- Guides the push-button of an air valve's pilot and vents the pilot air when pressed. Datum: the face it is screwed down on, z outward.
- Below the datum: a G1/4 hole 9 mm deep, opening into the pilot chamber at up to 10 bar. Round its mouth a 13 × 1.5 O-ring lies in a recess 16.8 mm across.
- Poppet: its 9.5 mm head shuts against the housing's inner end, at z = -9. Next to the head is a 5.8 mm plug whose 3.5 × 1.5 O-ring sits in a groove of 3.6 mm diameter, then a 3.92 mm stem.
- Button: 9.92 mm shank, lower end at z = 13; head underside at z = 22. It must stop after 4 mm.
- Return spring: 7.5 mm outside, standing at z = 7.
- Air refills the chamber through 1.5 mm²; the vent must far exceed that.
- 4,000 a year.

Everything here is round and coaxial on a wrench hexagon, so it is turned from hexagon brass bar, C360, cross-drilled and nickel plated.

The throat is 6 mm, which squeezes the poppet's O-ring by a fifth. Its mouth opens to 6.7 mm, so the ring slides back in without being nicked. Two 3 mm vents, 14 mm² together, leave the throat above the datum. The O-ring never crosses them. On its way there the air passes the lowered plug, through 17 mm², and the stem in the throat, through 16 mm². In series the three act like about 9 mm², six times the 1.5 mm² refill.

Above the throat a 2.5 mm wall with a 4 mm hole guides the stem and carries the spring. The 10 mm bore above it guides the shank, so the button is held at two places. A 1.5 mm hole lets the spring's room breathe.

The top face at z = 18 stops the button after 4 mm. The 19 mm hexagon covers the O-ring's recess all round, and a relief behind the thread lets it screw fully home.

CAD program (CadQuery, mm):

```python
"""Pilot housing."""

from math import cos, radians, tan
import cadquery as cq

G14 = 13.16
G14_LEAD = 0.9
PILOT_AF = 19
PILOT_H = 18
PILOT_THREAD, PILOT_RELIEF_D, PILOT_RELIEF_L = 9, 11.2, 2
THROAT_D, THROAT_TOP, THROAT_MOUTH, THROAT_LEAD, VENT_D, VENT_Z = 6, 4.5, 6.7, 1, 3, 2.5
GUIDE_D = 10
GUIDE_FLOOR = 7
STEM_HOLE = 4
BREATHER_D = 1.5
BREATHER_Z = 8


def turned(*points):
    """A solid of revolution about z through (radius, z) points."""
    return cq.Workplane("XZ").polyline(points).close().revolve(360, (0, 0, 0), (0, 1, 0))


def hexagon(af, low, high):
    """A hexagon about z whose corners are chamfered at 30 degrees on top."""
    nut = cq.Workplane("XY", origin=(0, 0, low)).polygon(6, af / cos(radians(30))).extrude(high - low)
    edge = af / 2 - 0.2
    return nut.intersect(turned((0, low), (af * 0.6, low), (af * 0.6, high - (af * 0.6 - edge) * tan(radians(30))), (edge, high), (0, high)))


housing = hexagon(PILOT_AF, 0, PILOT_H).union(
    turned((0, 0), (PILOT_RELIEF_D / 2, 0), (PILOT_RELIEF_D / 2, -PILOT_RELIEF_L), (G14 / 2, -PILOT_RELIEF_L), (G14 / 2, G14_LEAD - PILOT_THREAD), (G14 / 2 - G14_LEAD, -PILOT_THREAD), (0, -PILOT_THREAD))
)

bore = turned(
    (0, -PILOT_THREAD),
    (THROAT_MOUTH / 2, -PILOT_THREAD),  # leads the O-ring in
    (THROAT_D / 2, THROAT_LEAD - PILOT_THREAD),
    (THROAT_D / 2, THROAT_TOP),
    (STEM_HOLE / 2, THROAT_TOP),
    (STEM_HOLE / 2, GUIDE_FLOOR),
    (GUIDE_D / 2, GUIDE_FLOOR),
    (GUIDE_D / 2, PILOT_H),
    (0, PILOT_H),
)
vent = cq.Workplane("XZ", origin=(0, 0, VENT_Z)).circle(VENT_D / 2).extrude(PILOT_AF, both=True)
breather = cq.Workplane("XZ", origin=(0, 0, BREATHER_Z)).circle(BREATHER_D / 2).extrude(-PILOT_AF)  # the spring's room breathes

result = housing.cut(bore).cut(vent).cut(breather)
```
